Joint between a level tube and the upright wheel leg below its end, on a small rover. Datum: where the tube's axis meets the leg's centre line.

- Tube: 17.92 mm outside, 15 inside. It ends 12 mm short of the datum and has an upright 2.5 mm cross hole 32 mm from it.
- Leg: its flat top lies 12 mm below the datum, 35 mm across the tube and 22 along it. It has four M3 threads on 27 by 14 mm, and a 3 mm dowel midway on one of the short sides, left or right by the leg's hand.
- The leg's 13 mm cable bore is 6.5 mm to one side, again by hand. A plug of 10 by 4 by 4 mm must pass from tube to leg.
- An M2.5 × 4 cap screw closes a threaded port in the top of the joint, 4 mm past the datum as seen from the tube.
- Loads: 80 N up through a wheel 58 mm to the side of the tube; 32 N of drive pull, 173 mm below the leg's top.
- One piece for both hands; twelve a year.

Making it symmetrical settles the two hands: a dowel hole on both sides, and a cable slot 18 by 8 mm that meets the leg's bore whichever side that lies.

I mill it from a 7075 block in three set-ups. The sleeve is bored 18 mm for 24.5 mm, with a wall of 1.3. Beyond the tube's end a 15 mm chamber gives the plug room to turn down into the slot, and a 3 mm wall closes it.

The wheel's offset twists the tube joint with 80 × 58 = 4.6 N m. Over 24 mm of bonded length that is about 0.4 MPa in the glue. A 2.5 mm cross pin backs it up.

The base is 36 by 22 mm and 3 thick. Drive pull tips it with 32 × 173 = 5.5 N m, so the worse pair of M3 screws sees about 150 N each. The wheel's offset adds some 70 N to one of them, which is still little.

The model, in build123d:

```python
"""End fitting. Joins a tube, which comes from +Y, to the top of a leg."""

from build123d import *

PIN_PRESS = 0.02  # the undersize reamer for a pressed dowel
LEAD = 0.4  # lead-in chamfer
GAP = 0.5  # the bore runs on this far past the tube's end
CLEAR = {2: 2.4, 2.5: 2.9, 3: 3.4, 4: 4.5}
DOWEL = 3
AXLE_Z = 75
ARM_Z = 185
STEM_W = 22
LEG_TOP = 98
TUBE_D = 18
TUBE_END = 12
FITTING_D, FITTING_REACH, FITTING_BASE, FITTING_BASE_T, FITTING_ROOM = 21, 36, 36, 3, 15
FITTING_DROP = ARM_Z - AXLE_Z - LEG_TOP
FITTING_SCREWS, FITTING_SLOT = (27, 14), (18, 8)
PIN_D = 2.5
PIN_AT = 32
PORT_AT = -4
PORT_SEAT = 10
HANGING = (Align.CENTER, Align.CENTER, Align.MAX)


def corners_of(w, h, x=0, y=0):
    return [(x + i * w / 2, y + j * h / 2) for i in (-1, 1) for j in (-1, 1)]


def hole(d, depth):
    Cylinder(d / 2, depth, align=HANGING, mode=Mode.SUBTRACT)


def lead_in(d):
    Cone(d / 2, d / 2 + LEAD, LEAD, align=HANGING, mode=Mode.SUBTRACT)


with BuildPart() as fitting:
    with BuildSketch(Plane.XZ):
        Circle(FITTING_D / 2)
        Rectangle(FITTING_D, FITTING_DROP, align=(Align.CENTER, Align.MAX))
        with Locations((0, FITTING_BASE_T / 2 - FITTING_DROP)):
            Rectangle(FITTING_BASE, FITTING_BASE_T)
    extrude(amount=STEM_W / 2, both=True)
    with Locations(Plane.ZX.offset(FITTING_REACH)):
        Cylinder(FITTING_D / 2 - 0.2, FITTING_REACH - STEM_W / 2, align=HANGING)
        hole(TUBE_D, FITTING_REACH - TUBE_END + GAP)
        lead_in(TUBE_D)
        hole(FITTING_ROOM, FITTING_REACH + STEM_W / 2 - 3)
    with BuildSketch(Plane.XY.offset(-FITTING_DROP)):
        SlotOverall(*FITTING_SLOT)
    extrude(amount=FITTING_DROP - 4, mode=Mode.SUBTRACT)
    with Locations((0, 0, FITTING_BASE_T - FITTING_DROP)):
        with Locations(*corners_of(*FITTING_SCREWS)):
            hole(CLEAR[3], FITTING_BASE_T)
        with GridLocations(FITTING_SCREWS[0], 0, 2, 1):
            hole(DOWEL, FITTING_BASE_T)
    with Locations((0, PIN_AT, FITTING_D)):
        hole(PIN_D - PIN_PRESS, 2 * FITTING_D)
    with Locations((0, PORT_AT, FITTING_D)):
        hole(5, FITTING_D - PORT_SEAT)
        hole(2.5, FITTING_D)

result = fitting.part
```
